A tracked robot's drive motor stands on the hull floor and turns a gear on the rear axle. This part carries the motor.

- Motor: 60 mm diameter, 28 mm pilot standing 1.5 mm proud, four M4 threads on a 44 mm circle at 45°.
- Motor axis: horizontal, 41.5 mm above the floor.
- Measured from the motor's face, pinion and driven gear both start at 14 mm and are 12 mm wide. The gear is 63 mm over its tips, with its centre 43.5 mm from the motor's axis, level with it.
- Peak motor torque 10.4 N m, on a pinion of 27 mm pitch diameter.
- The floor is 3.5 mm thick, with screws from below. The motor must shift 2.5 mm either way towards the gear to set the mesh.
- Water and mud lie under the floor and must stay out.
- 60 a year.

The mesh has to be adjustable, so the floor gets slots, and this plate has to seal them wherever it stands.

I mill it from 6061-T6 plate, 62 mm wide and 10 mm thick. That leaves 4 mm to the gears. Two of the motor's screw heads reach under the gear's rim, so all four are sunk 4.5 mm and stay below the surface. A 28 mm bore centres the motor.

Three M4 threads, 20 mm apart, enter the foot. The peak tooth force is 10.4/0.0135 = 770 N. It acts 15 mm from the screw line and pries over half the plate's thickness, 5 mm, which adds 770 × 15/5/3 = 770 N to each screw's direct share of 257 N.

The foot has a recess of 59 × 8 mm, 1 mm deep, for a 1.5 mm foam gasket. The narrow rim round it stands on the floor and stops the squeeze at a third. The recess is long enough to cover the slots at both ends of the adjustment.

The model, in OpenSCAD:

```openscad
// Motor plate.

$fn = 96;

BELLY = 50;
AXLE_Z = 95;
FLOOR = 3.5;
GASKET_GAP = 1;
FLOOR_Z = BELLY + FLOOR;
MOTOR_BOLTS = 44;
MOTOR_PLATE_T = 10;
PLATE_FEET = [-20, 0, 20];
FOOT_GASKET = [59, 8];
PITCH = 0.7;   // M4, ISO 261 coarse
CLEAR = 4.5;   // M4, ISO 273 medium
CAP_HEAD = 7;  // M4, ISO 4762

foot = FLOOR_Z - AXLE_Z;
eps = 0.01;

// A hole from the origin up along z.
module drill(diameter, depth) {
    translate([0, 0, -eps])
        cylinder(d = diameter, h = depth + eps);
}

// Bore with a lead-in of 0.5 mm.
module seat(diameter, depth) {
    drill(diameter, depth);
    translate([0, 0, -eps])
        cylinder(r1 = diameter / 2 + 0.5 + eps, r2 = diameter / 2, h = 0.5 + eps);
}

// Blind tapped hole, with the core drilled three pitches deeper.
module tap(size, depth) {
    drill(size - PITCH, depth + 3 * PITCH);
    drill(size, depth);
}

// Clearance hole for ISO 4762 heads.
module counterbore(sunk, depth) {
    drill(CLEAR, depth);
    drill(CAP_HEAD + 0.5, sunk);
}

module outline() {
    hull() {
        translate([-31, foot]) square([62, 1]);
        for (x = [-11, 11])
            translate([x, 11]) circle(r = 20);
    }
}

module foot_gasket_seat() {
    offset(r = 3.1) offset(delta = -3.1)
        square(FOOT_GASKET, center = true);
}

// The motor's face lies at z = 0, and the floor toward -y.
module motor_plate() {
    difference() {
        linear_extrude(MOTOR_PLATE_T) outline();

        seat(28, MOTOR_PLATE_T + eps);

        for (a = [45 : 90 : 315])
            rotate([0, 0, a])
                translate([MOTOR_BOLTS / 2, 0, MOTOR_PLATE_T])
                    mirror([0, 0, 1])
                        counterbore(4.5, MOTOR_PLATE_T + eps);

        translate([0, foot, MOTOR_PLATE_T / 2])
            rotate([-90, 0, 0]) {
                translate([0, 0, -eps])
                    linear_extrude(GASKET_GAP + eps) foot_gasket_seat();
                for (x = PLATE_FEET)
                    translate([x, 0, 0]) tap(4, 10);
            }
    }
}

motor_plate();
```
